The robot charges by backing against a wall dock, and this is the contact on its side. Take the pad's centre as datum. The dock's contact is round, flat, sprung and 10 mm across. It may land 15 mm to either side and 5 mm above or below the centre, and it brings 29.2 V and 6 A several times a day for years. The other pole's centre is 72 mm away sideways.

Behind is a flat plastic wall, 3.5 mm thick, with two 4.5 mm holes 13 mm to either side of the centre. Between them an opening 10 mm wide gives access for the lead's M4 ring terminal, which must bear on metal. Nothing may stand out of the front face. Mopped floors are close by. Two to a robot, 4,000 a year.

Landing error sets the face. A 10 mm contact that is 15 mm off needs 20 mm to each side, and 5 mm off in height needs 10. I make the pad 46 x 22 mm, which leaves 3 mm and 1 mm over, and a gap of 26 mm to the other pole.

It is copper for the current, laser-cut from 5 mm plate, with corners of 4 mm radius, and nickel plated against tarnish and rubbing.

Three M4 threads lie in a row, 13 mm apart: the outer two hold the pad, the middle one its terminal. All the screws come from behind. An M4 x 8 through the wall enters 4.5 mm, six turns, and stops short of the front. The threads run right through, but a 10 mm contact bridges the 4 mm hole in the middle.

The part in OpenSCAD (millimetres):

```openscad
// Charging pad, drawn lying on its back.
//
// The origin is the middle of the face that meets the wall; x runs sideways, y is the pad's height and z points out to the dock.

$fn = 96;

PAD_SIZE = [46, 22, 5];
PAD_PITCH = 26;

corner_r = 4;
hole_d = 4;
eps = 0.01;

module outline(size, r) {
    offset(r) offset(delta = -r) square(size, center = true);
}

difference() {
    linear_extrude(PAD_SIZE[2]) outline([PAD_SIZE[0], PAD_SIZE[1]], corner_r);

    for (x = [-PAD_PITCH / 2, 0, PAD_PITCH / 2])
        translate([x, 0, -eps]) cylinder(d = hole_d, h = PAD_SIZE[2] + 2 * eps);
}
```
